The rear end of a cart motor needs a closing piece that carries the shaft's bearing. From the motor body's end face, outward positive: the 35 x 11 mm bearing lies from -8 to +3 mm, a sensor board with two M3 screws on a 54 mm circle sits at -19, and a 4 N m brake with three M4 screws on a 62 mm circle sits at +10. The body's bore is 94 mm. Four M5 tie bolts pass on a 107 mm circle, and a fan cowl is held by four radial M4 screws at +5, 59 mm from the axis. The winding inside leaves a 66 mm opening and reaches to -17. A 2 mm brake lead must pass through. It gets hot, and dusty outside; 600 a year.

A disc with a long inner hub and outer lugs would waste much metal if cut from solid, so I cast it in A356 in sand. The mould parts across the disc, and hub and lugs taper 2 to 3° away from that plane.

The disc is 9 mm thick, which keeps the bearing square and gives the brake screws thread. The brake's torque puts only 4 N m / (3 × 31 mm) = 43 N on each. The hub reaches in through the winding's opening, so one casting holds bearing and sensor board on the same axis.

A spigot 4 mm deep centres it in the body. Each tie bolt shares a lug with a cowl screw, and the bolt heads sit in 3 mm counterbores. The lead passes a 5 mm hole with room for a rubber bush.

CAD program (build123d, mm):

```python
"""Rear shield. z points outward from the motor's mounting face, so the body's end face, the brief's zero, is at z = 145."""

import math
from functools import cache
from build123d import *

def polar(r, angle, about=(0, 0)):
    return about[0] + r * math.cos(math.radians(angle)), about[1] + r * math.sin(math.radians(angle))


def ring_of(r, count, first=0):
    return [polar(r, first + 360 * k / count) for k in range(count)]


def heading(a, b):
    return math.degrees(math.atan2(b[1] - a[1], b[0] - a[0]))


def rad(r):
    """A corner's third number is a chamfer; rad(r) makes it a radius."""
    return -r


def corners(points, closed=True):
    """Lines (start, end) and arcs (start, middle, end) along points, with their corners broken."""
    ends = []
    for k, p in enumerate(points):
        size, at = p[2] if len(p) > 2 else 0, p[:2]
        if not size:
            ends.append([at])
            continue
        back, on = heading(at, points[k - 1]), heading(at, points[(k + 1) % len(points)])
        opening = (on - back + 180) % 360 - 180
        half = math.radians(abs(opening) / 2)
        leg = size if size > 0 else -size / math.tan(half)
        middle = [polar(size - size / math.sin(half), back + opening / 2, at)] if size < 0 else []
        ends.append([polar(leg, back, at), *middle, polar(leg, on, at)])
    path = []
    for k, end in enumerate(ends):
        path += [tuple(end)] if len(end) > 1 else []
        if (closed or k + 1 < len(ends)) and math.dist(end[-1], ends[(k + 1) % len(ends)][0]) > 1e-6:
            path.append((end[-1], ends[(k + 1) % len(ends)][0]))
    return path


def belt(circles, grow=0):
    """Lines and arcs round circles (centre, radius) that are listed anticlockwise."""
    circles = [(c, r + grow) for c, r in circles]
    pairs = list(zip(circles, circles[1:] + circles[:1]))
    out = [heading(a, b) - math.degrees(math.acos((ra - rb) / math.dist(a, b))) for (a, ra), (b, rb) in pairs]
    path = []
    for k, ((a, ra), (b, rb)) in enumerate(pairs):
        wrap = (out[k] - out[k - 1]) % 360
        path += [(polar(ra, out[k - 1], a), polar(ra, out[k - 1] + wrap / 2, a), polar(ra, out[k], a)), (polar(ra, out[k], a), polar(rb, out[k], b))]
    return path


DRAFT, STOCK = 2, 2  # castings' draft and machining stock
PITCH = {3: 0.5, 4: 0.7, 5: 0.8, 6: 1, 8: 1.25, 10: 1.5, 12: 1.75}
CLEAR = {3: 3.4, 4: 4.5, 5: 5.5, 6: 6.6, 8: 9, 10: 11}
BODY_Z = (10, 145)
BODY_BORE = 94
TIE_R = 53.5
TIES = ring_of(TIE_R, 4, 45)
TIE_HEAD = (9, 3)
REAR_BEARING_Z = 137
HALL_Z = 126
REAR_FACE = 155
SPIGOT = 4
REAR_FLOOR = 146
REAR_SHIELD = [(10, REAR_FACE + STOCK), (50.5, REAR_FACE + STOCK), (51, REAR_FLOOR), (50.9, BODY_Z[1] - STOCK), (49, BODY_Z[1] - STOCK), (48.8, BODY_Z[1] - SPIGOT - STOCK), (43, BODY_Z[1] - SPIGOT - STOCK),
               (42.5, REAR_FLOOR, rad(2)), (24, REAR_FLOOR, rad(2)), (23, HALL_Z - STOCK), (10.5, HALL_Z - STOCK), (9.5, REAR_FLOOR)]
REAR_BORE = [(18.1, HALL_Z), (17.5, HALL_Z + 0.6), (17.5, REAR_BEARING_Z + 11.5), (12.5, REAR_BEARING_Z + 11.5), (12.5, REAR_FACE)]
LUG_R, COWL_SCREW_ANGLES, COWL_SCREW_Z = 59, (30, 150, 210, 330), 150
HALL_SCREWS = ring_of(27, 2)
BRAKE_SCREWS = ring_of(31, 3, 30)
BRAKE_LEAD = polar(39.5, 125)
BRAKE_LEAD_HOLE = 5


def face_of(path, plane=Plane.XY):
    return plane * Face(Wire([Edge.make_line(*s) if len(s) == 2 else Edge.make_three_point_arc(*s) for s in path]))


def outline(points, plane=Plane.XY):
    return face_of(corners(points), plane)


def section(points):
    """A half section (radius, height) to revolve about z."""
    return outline(points, Plane.XZ)


def level(z):
    return Plane.XY.offset(z)


def raise_to(sketch, z0, z1, draft=0, mode=Mode.ADD):
    """Extrudes a sketch that lies at z0 up or down to z1, narrowing by the draft."""
    if draft and (sketch.normal_at().Z > 0) != (z1 > z0):
        sketch = -sketch
    extrude(sketch, abs(z1 - z0), dir=(0, 0, math.copysign(1, z1 - z0)), taper=draft, mode=mode)


def bosses(points, r, z0, z1, draft=0, mode=Mode.ADD):
    top = r - abs(z1 - z0) * math.tan(math.radians(draft))
    planes = [Plane((*p, z0), z_dir=(0, 0, z1 - z0)) for p in points]
    add([Solid.make_cone(r, top, abs(z1 - z0), p) if draft else Solid.make_cylinder(r, abs(z1 - z0), p) for p in planes], mode=mode)


def holes(points, d, z0, z1, draft=0):
    bosses(points, d / 2, z0, z1, draft, Mode.SUBTRACT)


def drill_depth(d, thread):
    """A blind tapped hole is drilled this deep."""
    return thread + 1.7 * PITCH[d]


def tapped_along(at, way, d, thread):
    core, deep = (d - PITCH[d]) / 2, drill_depth(d, thread)
    shape = section([(0, -1), (d / 2, -1), (d / 2, thread), (core, thread), (core, deep), (0, deep + core * math.tan(math.radians(20)))])
    add(Plane(at, z_dir=way) * Solid.revolve(shape, 360, Axis.Z), mode=Mode.SUBTRACT)


def tapped(points, d, z, way, thread):
    for p in points:
        tapped_along((*p, z), (0, 0, way), d, thread)


def turn_off(points):
    revolve(section(points), Axis.Z, mode=Mode.SUBTRACT)


def bore_out(points):
    """Bores along a line of (radius, height), out to the axis."""
    turn_off([(0, points[0][1]), *points, (0, points[-1][1])])


def face_off(z, way, inside=0, outside=260):
    turn_off([(inside, z), (outside, z), (outside, z + 20 * way), (inside, z + 20 * way)])


SHIELD_SPIGOT = BODY_BORE / 2 - 0.02


@cache
def rear_casting():
    with BuildPart() as shield:
        revolve(section(REAR_SHIELD), Axis.Z)
        for tie, angle in zip(TIES, COWL_SCREW_ANGLES):
            for end in (BODY_Z[1] - STOCK, REAR_FACE + STOCK):
                raise_to(face_of(belt([(tie, 7.8), (polar(TIE_R + 0.5, angle), 7.8)]), level(REAR_FLOOR)), REAR_FLOOR, end, DRAFT)
        for p in HALL_SCREWS:
            raise_to(face_of(belt([(p, 5), ((p[0] * 0.8, 0), 6)]), level(REAR_FLOOR + 1)), REAR_FLOOR + 1, HALL_Z - STOCK, DRAFT)
    return shield.part


with BuildPart() as shield:
    add(rear_casting())
    face_off(REAR_FACE, 1)
    top = BODY_Z[1] - SPIGOT
    turn_off([(0, HALL_Z), (37, HALL_Z), (37, top), (SHIELD_SPIGOT, top, 0.5), (SHIELD_SPIGOT, BODY_Z[1]), (LUG_R, BODY_Z[1]), (LUG_R, REAR_FACE), (90, REAR_FACE), (90, 120), (0, 120)])
    bore_out(REAR_BORE)
    holes(TIES, CLEAR[5], BODY_Z[1], REAR_FACE)
    holes(TIES, TIE_HEAD[0], REAR_FACE - TIE_HEAD[1], REAR_FACE)
    holes(BRAKE_SCREWS, 4, top, REAR_FACE)
    holes([BRAKE_LEAD], BRAKE_LEAD_HOLE, top, REAR_FACE)
    tapped(HALL_SCREWS, 3, HALL_Z, 1, 8)
    for angle in COWL_SCREW_ANGLES:
        tapped_along((*polar(LUG_R, angle), COWL_SCREW_Z), (*polar(-1, angle), 0), 4, 9)

result = shield.part
```
